Motor shaft that drives a pump plugged into its front end. Positions in mm from the rear end:

- 3 to 37: fan hub, 24 bore with a flat 10.5 from the axis.
- 53 to 60: seal for a 25 shaft.
- 63.4 to 78.4: ball bearing, 25 bore, pushed forwards by a spring washer.
- 141 to 283: rotor pack, 38.00 bore, held by grip and pressed on from the rear.
- 316 to 331: ball bearing, 40 bore, which locates the shaft; a 1.75 thick circlip holds it from the front.
- 297 to the front end: the pump's 23.97 stub enters the shaft. Its 8 × 7 × 32 key lies from 301 to 333, with its top 15 from the axis.
- 338: face of the pump housing.

Torque is 38 N·m. 6,000 a year.

The shaft has to be a stepped spindle at one end and a socket at the other. C45 steel is turned, slotted and ground on the bearing seats.

The bearing seats are 25.01 and 40.01 mm, for a light press. The knurled rotor seat is 38.08 mm, 0.08 over the pack's bore. Between pack and front bearing a 45 mm collar gives both a shoulder.

The socket is 24 mm across and 46 mm deep. Its keyway is 8 mm wide and 38 mm long, and ends in a 32 mm relief where the slotting tool runs out. Key force is 38 / 0.012 = 3.2 kN. Over 24 mm of straight key, 3 mm high in the shaft, that is 44 MPa.

The weak section is where the circlip groove passes over the keyway: about 2.9 mm of wall remains at the corners. At the rear, a flat on the 23.96 mm end drives the fan.

CAD program (CadQuery, mm):

```python
"""Shaft, along Z. Its rear end is at z = 9, so positions along it are 9 mm more here than in the brief."""

import cadquery as cq

FAN_BORE = 24
FAN_FLAT = 10.5
FAN_SHOULDER = 46
ROTOR_BORE = 38
ROTOR_GRIP = 0.08
STACK_FROM, STACK_TO = 150, 292
SHAFT_FROM, SHAFT_TO, SHAFT_D = 9, 346, 45
WAVE_AT = 70
WAVE_HIGH = 2.4
REAR_BEARING, REAR_BEARING_AT = (25, 52, 15), WAVE_AT + WAVE_HIGH  # 6205
FRONT_BEARING, FRONT_BEARING_AT = (40, 68, 15), 325  # 6008
SHAFT_GROOVE = 37.5
REAR_SEAT, FRONT_SEAT = (REAR_BEARING[0] + 0.01) / 2, (FRONT_BEARING[0] + 0.01) / 2  # k5
SOCKET_D, SOCKET_DEPTH, KEYWAY_DEPTH = 24, 46, 38  # takes a 24 mm pump shaft
KEY_W = 8
KEY_H = 7
KEY_FLOOR = 8

FRONT_BEARING_END = FRONT_BEARING_AT + FRONT_BEARING[2]
REAR_SHOULDER = REAR_BEARING_AT + REAR_BEARING[2]
SHAFT_LINE = [(FAN_BORE / 2 - 1, SHAFT_FROM), (FAN_BORE / 2 - 0.02, SHAFT_FROM + 1), (FAN_BORE / 2 - 0.02, FAN_SHOULDER), (12.2, FAN_SHOULDER), (REAR_SEAT, FAN_SHOULDER + 1),
              (REAR_SEAT, REAR_SHOULDER), (15.5, REAR_SHOULDER), (15.5, STACK_FROM - 12), ((ROTOR_BORE + ROTOR_GRIP) / 2, STACK_FROM - 2), ((ROTOR_BORE + ROTOR_GRIP) / 2, STACK_TO),
              (SHAFT_D / 2, STACK_TO), (SHAFT_D / 2, FRONT_BEARING_AT), (FRONT_SEAT, FRONT_BEARING_AT), (FRONT_SEAT, SHAFT_TO - 1), (19, SHAFT_TO)]

shaft = (
    cq.Workplane("XZ")
    .polyline([(0, SHAFT_FROM), *SHAFT_LINE, (0, SHAFT_TO)])
    .close()
    .revolve(360, (0, 0, 0), (0, 1, 0))
)

groove = (
    cq.Workplane("XY", origin=(0, 0, FRONT_BEARING_END))
    .circle(42 / 2)
    .circle(SHAFT_GROOVE / 2)
    .extrude(1.85)
)

# socket, and chip room for its keyway
floor = SHAFT_TO - SOCKET_DEPTH
socket = cq.Workplane("XY", origin=(0, 0, floor)).circle(SOCKET_D / 2).extrude(SOCKET_DEPTH)
chip_room = (
    cq.Workplane("XY", origin=(0, 0, floor + 2))
    .circle(32 / 2)
    .extrude(SHAFT_TO - KEYWAY_DEPTH - (floor + 2))
)

keyway = cq.Workplane("XY", origin=(0, 0, SHAFT_TO - KEYWAY_DEPTH)).box(
    KEY_FLOOR + KEY_H + 0.3, KEY_W, KEYWAY_DEPTH, centered=(False, True, False)
)
fan_flat = cq.Workplane("XY", origin=(FAN_FLAT - 0.02, 0, 0)).box(
    5, FAN_BORE, FAN_SHOULDER, centered=(False, True, False)
)

result = shaft.cut(groove).cut(socket).cut(chip_room).cut(keyway).cut(fan_flat)
```
